This piece moves ±1.5 mm up and down on a probe head and carries a cross slide in front; 300 a year. Measure from its top and from the head's face. Behind the face, the head has a 60 degree way for a 10 mm rail, 3.8 mm deep. On an axis 1.7 mm behind the face, a fixed nut 3.5 mm wide begins 9.7 mm down; a spring 3.2 mm across and 8.5 mm long pushes up from it with up to 18 N, and an M2 screw's 3.8 mm collar holds the piece down. Two 1.6 mm stop screws reach the rail's right side, seen from the front, 6.0 and 8.4 mm down, to 3.4 mm off centre. The cross slide, 14 mm long, has a 10 mm rail 3.5 mm high, centred 6.75 mm down, 6 mm ahead. It needs a similar nut, which begins 9.7 mm from the right end, an M1.6 stop screw 3.1 mm from that end and 9.35 mm down, and a 2 mm gib with two M2.5 screws from below, 7.5 mm apart and 1.9 mm behind the front. Both neighbours are anodised aluminium.

Two small ways cross in a few millimetres, both against anodised aluminium. Brass pairs well with that and takes fine threads cleanly. The slide is milled: the cross way first, then the upright rail on the back; then it is blackened.

The body is 6 mm thick. The cross way takes 3.8 mm of it and leaves 2.2 mm, which the stop screw's thread uses. The rail behind is 3.5 mm high, so the slide bears on its shoulders and not on the way's floor.

A groove 3.8 mm wide in the rail houses spring and nut. The 1.2 mm wall at its top lies between spring and collar, so the screw moves the slide without play. A notch from 3.7 to 10.7 mm down gives each stop screw 1.5 mm of travel.

A rib 3 mm high on the underside carries the gib screws. It gives them 3.5 mm of thread; without it only 0.5 mm would remain.

The model, in FreeCAD:

```python
"""Fine Z slide. An upright rail on its back, and the way of the fine Y slide (the cross slide) across its front.

x runs from the right end to the left, seen from the front. y runs down from mid-height, so the top is at y = -6.75.
z = 0 is the front, and the head's face is at z = -6.
"""

from math import radians, tan

import FreeCAD as App
import Part
from FreeCAD import Vector

GLUE = 0.05  # on the diameter of a bonded or soldered seat
LEAD_IN = 0.3
M2_CLEAR = 2.2
DOVETAIL_ANGLE = 60
FLANK = tan(radians(90 - DOVETAIL_ANGLE))
RAIL_H, RAIL_LAND = 3.5, 0.2
RAMP_L = 1.2  # a rail's lead-in for its way and its gib
GIB_W = 2
GIB_SLACK = 0.2
GIB_SEAT = 1.35
GIB_SCREW_D = 2.5
FINE_GIB_SCREW_Z = -1.9
FINE_GIB_L, FINE_GIB_SPAN = 13.5, 7.5  # span: between its screws
HEAD_H, SIDE_W = 13.5, 14
FINE_Z_T = 6
FINE_HALF = 1.5  # the fine stroke, each way
FINE_RAIL_W, FINE_WALL, FINE_FLOOR, FINE_R = 10, 1.2, -3.8, 0.8  # the ways run right through, and a slide bears on its shoulders
FINE_WAIST = FINE_RAIL_W / 2 - RAIL_H * FLANK
FINE_GROOVE_W, FINE_GROOVE_FLOOR, FINE_AXIS = 3.8, 0.2, -1.7
FINE_SPRING_OUTER, FINE_SPRING_FITTED = 3.2, 8.5  # 7.5 to 18 N, against 4 N of drag
FINE_NUT_L, FINE_NUT_W, FINE_NUT_H = 2.5, 3.5, 5  # stands in a pocket of the way's floor
FINE_NUT_X = FINE_WALL + FINE_SPRING_FITTED + FINE_NUT_L / 2
FINE_STOP_D = 1.6
Z_STOPS = (6, 8.4)
Y_STOP_X, Y_STOP_Y = 3.1, 2.6  # this stop screw's tip runs in a closed slot of the cross slide's rail
FINE_RIB_H, FINE_RIB_IN = 3, 1.3  # carries the fine Y gib's screws
NUT_POCKET_PLAN = (FINE_NUT_X - (FINE_NUT_L + GLUE) / 2, FINE_NUT_X + (FINE_NUT_L + GLUE) / 2, -(FINE_NUT_W + GLUE) / 2, (FINE_NUT_W + GLUE) / 2)
STOP_NOTCH_PLAN = (Z_STOPS[0] - FINE_STOP_D / 2 - FINE_HALF, Z_STOPS[1] + FINE_STOP_D / 2 + FINE_HALF, FINE_WAIST, SIDE_W)
RIB_EDGE = HEAD_H / 2 + FINE_RIB_H
FINE_Z_OUTLINE = [(0, -HEAD_H / 2), (SIDE_W, -HEAD_H / 2), (SIDE_W, HEAD_H / 2), (SIDE_W - FINE_RIB_IN, RIB_EDGE), (FINE_RIB_IN, RIB_EDGE), (0, HEAD_H / 2)]


def gib_screws(length, span, start):
    """Where a gib's two screws lie along it, from an end that lies at start."""
    middle = start + length / 2
    return [middle + side * span / 2 for side in (-1, 1)]


FINE_GIB_Y = FINE_WAIST - FINE_GIB_SCREW_Z * FLANK
FINE_Y_GIB_START = (SIDE_W - FINE_GIB_L) / 2
# diameter, depth, mouth, direction into the part
FINE_Z_HOLES = [
    (M2_CLEAR, FINE_WALL, Vector(SIDE_W / 2, -HEAD_H / 2, FINE_AXIS - FINE_Z_T), Vector(0, 1, 0)),
] + [
    (GIB_SCREW_D, RIB_EDGE - FINE_GIB_Y - GIB_SEAT, Vector(x, RIB_EDGE, FINE_GIB_SCREW_Z), Vector(0, -1, 0))
    for x in gib_screws(FINE_GIB_L, FINE_GIB_SPAN, FINE_Y_GIB_START)
] + [
    (FINE_STOP_D, FINE_Z_T + FINE_FLOOR, Vector(Y_STOP_X, Y_STOP_Y, FINE_FLOOR), Vector(0, 0, -1)),
]


def slab(plan, z0, z1, radius):
    """A rectangle in plan, extruded from z0 to z1."""
    x0, x1, y0, y1 = plan
    box = Part.makeBox(x1 - x0, y1 - y0, z1 - z0, Vector(x0, y0, z0))
    upright_edges = [e for e in box.Edges if abs(e.tangentAt(e.FirstParameter).z) > 0.9]
    return box.makeFillet(radius, upright_edges)


def prism(corners, direction):
    return Part.Face(Part.makePolygon(corners + corners[:1])).extrude(direction)


def drill(part, table):
    for d, depth, mouth, direction in table:
        part = part.cut(Part.makeCylinder(d / 2, depth, mouth, direction))
    return part


def rail_section(x, width, top, root):
    """A male dovetail (y, z), with a land on each edge."""
    half = width / 2
    side = [(half - (root - top) * FLANK, root), (half - RAIL_LAND, top + RAIL_LAND / FLANK), (half - RAIL_LAND, top)]
    return [Vector(x, y, z) for y, z in side + [(-y, z) for y, z in reversed(side)]]


def rail(width, top, root, nose, tail):
    """A male dovetail along x, with a lead-in at its nose."""
    knee, sections = nose - RAMP_L, []
    for x, across in ((nose, width - 2 * LEAD_IN), (knee, width)):
        corners = rail_section(x, across, top, root)
        sections.append(Part.makePolygon(corners + corners[:1]))
    lead_in = Part.makeLoft(sections, True, True)
    body = prism(rail_section(tail, width, top, root), Vector(knee - tail, 0, 0))
    return body.fuse(lead_in).removeSplitter()


def channel(z, mouth, end, width, flat, radius, depth):
    """A spring's channel along x; its end is relieved, so that the spring seats on a flat."""
    relief = end + radius
    run = Part.makeBox(mouth - relief, width, depth, Vector(relief, -width / 2, z))
    x0, x1, y = relief - radius, relief + radius, flat / 2
    slot = Part.Wire([
        Part.LineSegment(Vector(x0, y, z), Vector(x0, -y, z)).toShape(),
        Part.Arc(Vector(x0, -y, z), Vector(relief, -y - radius, z), Vector(x1, -y, z)).toShape(),
        Part.LineSegment(Vector(x1, -y, z), Vector(x1, y, z)).toShape(),
        Part.Arc(Vector(x1, y, z), Vector(relief, y + radius, z), Vector(x0, y, z)).toShape(),
    ])
    return run.fuse(Part.Face(slot).extrude(Vector(0, 0, depth))).removeSplitter()


FINE_MOUTH = (-FINE_WAIST, FINE_WAIST + GIB_W + GIB_SLACK)


def fine_way(part, length):
    """A female fine dovetail, with room for its gib and a pocket for its nut."""
    (left, right), lean = FINE_MOUTH, -FINE_FLOOR * FLANK
    corners = [Vector(0, y, z) for y, z in ((left - lean, FINE_FLOOR), (right + lean, FINE_FLOOR), (right, 0), (left, 0))]
    part = part.cut(prism(corners, Vector(length, 0, 0)))
    return part.cut(slab(NUT_POCKET_PLAN, -FINE_NUT_H, FINE_FLOOR, FINE_R))


def fine_groove(length):
    """Spring and nut lie in it; the wall at its end is pressed against the screw's collar."""
    return channel(-RAIL_H, length, FINE_WALL, FINE_GROOVE_W, FINE_SPRING_OUTER, FINE_R, RAIL_H + FINE_GROOVE_FLOOR)


# the upright rail runs down the back, from the top
back = App.Placement(Vector(SIDE_W / 2, -HEAD_H / 2, -FINE_Z_T), App.Rotation(Vector(0, 0, 1), 90))

upright = rail(FINE_RAIL_W, -RAIL_H, 0, HEAD_H, 0)
upright = upright.cut(slab(STOP_NOTCH_PLAN, -RAIL_H, 0, FINE_R))

slide = prism([Vector(x, y, -FINE_Z_T) for x, y in FINE_Z_OUTLINE], Vector(0, 0, FINE_Z_T))
slide = fine_way(slide, SIDE_W)
slide = slide.fuse(upright.transformed(back.toMatrix())).removeSplitter()
slide = slide.cut(fine_groove(HEAD_H + FINE_RIB_H).transformed(back.toMatrix()))
slide = drill(slide, FINE_Z_HOLES)

result = slide.removeSplitter()
Part.show(result)
```
